This crank takes a toy motor's torque to one leg: 0.039 N m at stall, or 2.6 N at the leg, and up to 90 rpm. Depths count from the crank's face toward the leg, inward to the body. The motor's plastic shaft is 5.4 mm in diameter and 3.6 mm over two flats, which run 7.9 mm back from its tip at depth 10.3. On the way it passes an 8.5 mm round window in a fixed plate, from depth 9.45 to 11.95, and another fixed plate begins at 16.8. The leg is 2.5 mm thick with a 4.5 mm hole. It runs 15 mm from the shaft and is kept on by a 2 x 6 mm tapping screw with a 5.5 mm washer. A child pushes the crank on by hand, without play, and must be able to pull it off. Yearly: 10,000, for indoor use.

At 10,000 a year one acetal moulding can combine hub, arm and leg pin, and acetal slides well in a wooden leg.

The hub has to reach the shaft through the window. It is 15.8 mm long, which leaves 1 mm to the inner plate, and 7.6 x 5.8 mm at its root, so it clears the window by about 0.5 mm. Its socket is 5.5 x 3.7 mm and 5.5 mm deep, and the shaft's tip stops on the floor. Only four short ribs are tight, by 0.05 mm each: they take out the play and still let a hand push the crank home. A core behind the socket keeps the hub from being a thick lump.

The arm is 5 mm wide and 4.5 mm thick, which keeps it 4.95 mm off the plate with the window. The pin is 4 mm in diameter and 3 mm long, so the washer seats on it and the leg keeps 0.5 mm of float. The screw cuts into a 1.6 mm bore. Drafts of 0.5° and 1° release the part along the shaft.

The model, in CadQuery:

```python
"""Drive crank. Its hub reaches through the side plate and over the flats of the TT motor's shaft, whose end stops on the socket's floor."""

import math
import cadquery as cq

PLY = 2.5
THROW = 15
SIDE_PITCH = 36
END_PLAY = 0.45
HUB_LENGTH = 9
DRIVE_HUB, DRIVE_HUB_FLATS = 7.6, 5.8
SOCKET, SOCKET_FLATS, SOCKET_DEPTH = 5.5, 3.7, 5.5  # for the TT motor's 5.4 x 3.6 shaft
HUB_CORE, HUB_CORE_FLATS, HUB_FLOOR = 4.5, 2.7, 1.5                         # core-out behind the socket
SOCKET_RIB, SOCKET_RIB_LENGTH, SOCKET_RIB_PITCH, SOCKET_RIB_CREST = 0.8, 3, 2.6, 3.5
LEAD_IN = 0.3
ARM_WIDTH = 5
ARM_THICKNESS, ARM_BLEND = 4.5, 0.8
SHORT_THROW = 10
POCKET_AT, POCKET_LENGTH, POCKET_WIDTH, POCKET_DEPTH = 5.2, 6, 2, 3         # core-out
PIN = 4
PIN_LENGTH = 3
PIN_LEAD = 0.2
DRAFT, DEEP_DRAFT = 1, 0.5
TAPPING = 2
PILOT = 0.8 * TAPPING
OUTPUT_SPAN = 36.8
SIDE_X = SIDE_PITCH / 2
CRANK_X = SIDE_X + PLY / 2 + END_PLAY + HUB_LENGTH
SOCKET_FLOOR = CRANK_X - OUTPUT_SPAN / 2
DRIVE_HUB_LENGTH = SOCKET_FLOOR + SOCKET_DEPTH


def flatted(workplane, diameter, flats):
    r, x = diameter / 2, flats / 2
    y = math.sqrt(r**2 - x**2)
    return (
        workplane.moveTo(x, -y)
        .lineTo(x, y)
        .threePointArc((0, r), (-x, y))
        .lineTo(-x, -y)
        .threePointArc((0, -r), (x, -y))
        .close()
    )


def crank_blank(hub):
    """The face toward the leg lies on z = 0, the hub points to the body and the arm along x."""
    arm = (
        cq.Workplane("XY")
        .center(THROW / 2, 0)
        .slot2D(THROW + ARM_WIDTH, ARM_WIDTH)
        .extrude(ARM_THICKNESS, taper=DRAFT)
    )
    pocket = (
        cq.Workplane("XY")
        .center(POCKET_AT, 0)
        .slot2D(POCKET_LENGTH, POCKET_WIDTH)
        .extrude(POCKET_DEPTH, taper=DRAFT)
    )
    short_pilot = cq.Workplane("XY").center(SHORT_THROW, 0).circle(PILOT / 2).extrude(ARM_THICKNESS)
    # The pin stands 0.5 proud of the leg, so the screw is drawn tight on it and the leg stays free
    pin = cq.Workplane(
        obj=cq.Solid.makeCone(
            PIN / 2 - PIN_LENGTH * math.tan(math.radians(DEEP_DRAFT)),
            PIN / 2,
            PIN_LENGTH,
            pnt=cq.Vector(THROW, 0, -PIN_LENGTH),
        )
    )
    return (
        hub.union(arm)
        .edges(cq.selectors.NearestToPointSelector((DRIVE_HUB_FLATS / 2, 0, ARM_THICKNESS)))
        .fillet(ARM_BLEND)
        .cut(pocket)
        .cut(short_pilot)
        .union(pin)
        .faces("<Z")
        .edges()
        .chamfer(PIN_LEAD)
        .faces("<Z")
        .workplane(centerOption="CenterOfMass")
        .cskHole(PILOT, TAPPING, 60, depth=PIN_LENGTH + ARM_THICKNESS)
    )


hub = flatted(cq.Workplane("XY"), DRIVE_HUB, DRIVE_HUB_FLATS).extrude(DRIVE_HUB_LENGTH, taper=DEEP_DRAFT)
blank = crank_blank(hub)

floor = cq.Workplane("XY", origin=(0, 0, SOCKET_FLOOR))
socket = flatted(floor, SOCKET, SOCKET_FLATS).extrude(SOCKET_DEPTH)
crank = blank.cut(socket)
crank = crank.newObject(crank.faces(">Z").val().innerWires()[0].Edges()).chamfer(LEAD_IN)

core_depth = SOCKET_FLOOR - HUB_FLOOR
narrowing = 2 * core_depth * math.tan(math.radians(DEEP_DRAFT))
core = flatted(cq.Workplane("XY", origin=(0, 0, SOCKET_FLOOR)), HUB_CORE, HUB_CORE_FLATS)
core = flatted(core.workplane(offset=-core_depth), HUB_CORE - narrowing, HUB_CORE_FLATS - narrowing).loft()
crank = crank.cut(core)

# Two ribs on each flat take out the play; their points lead the shaft in
rib = (
    cq.Workplane("XZ")
    .polyline([
        (0, 0),
        (SOCKET_RIB / 2, 0),
        (SOCKET_RIB / 2, SOCKET_RIB_LENGTH),
        (0, SOCKET_RIB_LENGTH + 2 * SOCKET_RIB),
    ])
    .close()
    .revolve(360, (0, 0), (0, 1))
    .val()
)
ribs = (
    cq.Workplane("XY", origin=(0, 0, SOCKET_FLOOR))
    .rarray(SOCKET_RIB_CREST + SOCKET_RIB, SOCKET_RIB_PITCH, 2, 2)
    .eachpoint(lambda loc: rib.moved(loc), True)
)

result = crank.union(ribs)
```
